Fitters reach a motor's belt pulley through a 40 mm hole in the underside of a robot's tool-drive case. That hole wants a removable lid.

Take the tool's axis as x 0 and the flat face round the hole as height 0. The hole's centre is at x 61.5. The case's outline is R32.5 about x 0 and R29.5 about x 63, joined by tangents. Round the tool axis, out to radius 33, the case stands 1.5 mm proud of the flat face, and a reducer fills that area. M3 threads are ready at (39, ±21) and (87.5, 0). A 3 mm gauge pin must still enter the case at (37.5, 0) with the lid on. The tool's face is 11.5 mm below the flat face, and grippers sweep under the lid, so nothing may catch. No load but handling; dry air; 400 a year.

Nothing loads this lid, so its screws decide the thickness. Their heads must lie flush, as grippers pass below. An M3 countersunk head is 1.86 mm high and would go right through a 1.5 mm sheet; 3 mm holds it with metal to spare. The lid then ends 8.5 mm above the tool's face.

The outline follows the case but stays 0.3 mm inside it, so small errors in either part do not leave an overhanging edge. Toward the tool it is cut to R33.5, which leaves 0.5 mm to the raised land. A 3.4 mm hole lets the gauge pin through.

I cut it by laser from 5052 sheet, countersink three holes and mill a 0.9 mm chamfer round the lower edge, so that nothing snags. It is tumbled and painted.

The part in CadQuery (millimetres):

```python
"""Roll case lid. Its lower face is z = 0; its upper face, z = 3, lies on the case's flat face, which the brief calls height 0.

The -291 in CASE_LID is that flat face's height in the whole robot, and is not used here.
"""

import math
import cadquery as cq

LINK = 225
CASE_R, CASE_END_R, CASE_END = 32.5, 29.5, 63
ZERO_PIN = 3  # diameter of the gauge pin; the lid's hole clears it
CASE_LID, CASE_LID_EDGE, CASE_LID_SCREWS = (20, -291, 3), 0.9, [(39, -21), (39, 21), (87.5, 0)]
ROLL_ZERO_X = 37.5


def polar(radius, angle, centre=(0, 0)):
    return centre[0] + radius * math.cos(math.radians(angle)), centre[1] + radius * math.sin(math.radians(angle))


def egg(r0, r1, x1, x0=0):
    """Two circles on the x axis and their common tangents."""
    lean = math.degrees(math.acos((r0 - r1) / (x1 - x0)))
    return (
        cq.Workplane("XY")
        .moveTo(*polar(r0, lean, (x0, 0)))
        .threePointArc((x0 - r0, 0), polar(r0, -lean, (x0, 0)))
        .lineTo(*polar(r1, -lean, (x1, 0)))
        .threePointArc((x1 + r1, 0), polar(r1, lean, (x1, 0)))
        .close()
    )


CLEARANCE = {2.5: 2.9, 3: 3.4, 4: 4.5, 5: 5.5, 6: 6.6, 8: 9}
SUNK_HEAD = (6.72, 1.86)  # ISO 10642 M3


beyond_edge = cq.Workplane("XY", origin=(CASE_LID[0], 0, 0)).box(
    LINK, 2 * LINK, CASE_LID[2], centered=(False, True, False)
)
round_case = cq.Workplane("XY").circle(CASE_R + 1).extrude(CASE_LID[2])

lid = (
    egg(CASE_R - 0.3, CASE_END_R - 0.3, CASE_END)
    .extrude(CASE_LID[2])
    .intersect(beyond_edge)
    .cut(round_case)
    .edges("|Z and <X")
    .fillet(1)
    .faces("<Z")
    .edges()
    .chamfer(CASE_LID_EDGE)
)

result = (
    lid.faces("<Z")
    .workplane(origin=(0, 0, 0))
    .pushPoints([(ROLL_ZERO_X, 0)])
    .hole(CLEARANCE[ZERO_PIN])
    .pushPoints(CASE_LID_SCREWS)
    .cskHole(CLEARANCE[3], SUNK_HEAD[0], 90)
)
```
